Two of these stand on edge between the decks of a small quadcopter, one on each side of a 14 mm wide camera, and hold it at the tilt that the pilot sets.

Datum: the camera's pivot, on the cheek's camera side.
- An M2 screw goes through the cheek into the camera at the pivot. Tightening it must close a 0.05 mm gap and clamp the tilt.
- The decks' facing surfaces are 10 mm above and 10 mm below the pivot, held apart by screwed posts.
- Each deck has a slot in line with the pivot, centred 0.5 mm outboard of the camera side, 1.02 mm wide (cut 0.02 mm over the measured thickness of this part's sheet), up to 1.5 mm deep for this part. The lower is 4.98 mm long, the upper 5.02 mm.
- A 4 mm post stands with its axis 5.8 mm ahead of the pivot and 2.05 mm outboard of the camera side. Don't touch it.
- The cheek mustn't rattle when the motors shake the frame.
- Quantity: 6,000 a year.

The slots ask for a flat piece 1 mm thick, and the pivot screw has to bend it 0.05 mm, so thin sheet suits both. I rout it from 1 mm phenolic laminate in one set-up.

A 5 mm tab at each end fills its slot: tight by 0.02 mm below, free by 0.02 mm above. The body is 9 mm long, so a shoulder lies on each side of each tab. The shoulders are 20.04 mm apart for a 20 mm space, and the decks clamp them when the posts are screwed down. That stops the rattle.

A router can't cut a sharp inner corner, and a rounded one would hold the shoulder off the deck. A 1 mm hole drilled at each tab's root clears it. The body reaches 3.9 mm ahead of the pivot, which misses the post by about 0.2 mm, and 5.1 mm behind. Two 3.3 mm holes lighten it above and below the 2.1 mm pivot hole.

CAD program (FreeCAD, mm):

```python
"""Camera cheek."""

import math

import FreeCAD as App
import Part
from FreeCAD import Vector

M2_CLEAR = 2.1
POST_L = 20.0
CHEEK_T, TAB_L = 1.0, 5.0
TOP_T = 1.5
CHEEK_H = POST_L + 0.04  # over the shoulders: the post screws clamp the cheek between the plates
CHEEK_FRONT, CHEEK_BACK = 3.9, 5.1  # from the tabs' middle; a shoulder lies on each side of a tab
CHEEK_MIDDLE = (CHEEK_BACK - CHEEK_FRONT) / 2
CHEEK_CORNER, TAB_CORNER = 0.2, 0.3
CHEEK_RELIEF = 1.0  # drilled at each root of a tab, so that the shoulder seats
CHEEK_RELIEFS = [(x * TAB_L / 2, y * CHEEK_H / 2) for x, y in ((-1, -1), (1, -1), (1, 1), (-1, 1))]
CHEEK_HOLE, CHEEK_HOLE_PITCH = 3.3, 11.0
CHEEK_HOLES = [(CHEEK_MIDDLE, y * CHEEK_HOLE_PITCH / 2) for y in (-1, 1)]


def rounded_plate(length, width, corner, x=0):
    """A plate with rounded corners, its middle at x."""
    plate = Part.makeBox(length, width, CHEEK_T, Vector(x - length / 2, -width / 2, 0))
    return plate.makeFillet(corner, [e for e in plate.Edges if e.BoundBox.ZLength > CHEEK_T / 2])


def cheek_blank():
    """x runs back from the tabs' middle, y up from the camera's pivot. The tabs end flush with the top plate."""
    tabs = rounded_plate(TAB_L, POST_L + 2 * TOP_T, TAB_CORNER)
    body = rounded_plate(CHEEK_FRONT + CHEEK_BACK, CHEEK_H, CHEEK_CORNER, CHEEK_MIDDLE)
    return tabs.fuse(body).removeSplitter()


def hole(diameter, x=0, y=0):
    return Part.makeCylinder(diameter / 2, CHEEK_T + 2, Vector(x, y, -1))


cheek = cheek_blank()
cheek = cheek.cut(hole(M2_CLEAR))  # the camera's M2 pivot screw
for x, y in CHEEK_HOLES:
    cheek = cheek.cut(hole(CHEEK_HOLE, x, y))
for x, y in CHEEK_RELIEFS:
    relief = hole(CHEEK_RELIEF, x, y)
    # the cylinder's seam points out of the cheek, so that each relief stays one face
    relief.rotate(Vector(x, y, 0), Vector(0, 0, 1), math.degrees(math.atan2(y, x)))
    cheek = cheek.cut(relief)

result = cheek
Part.show(result)
```
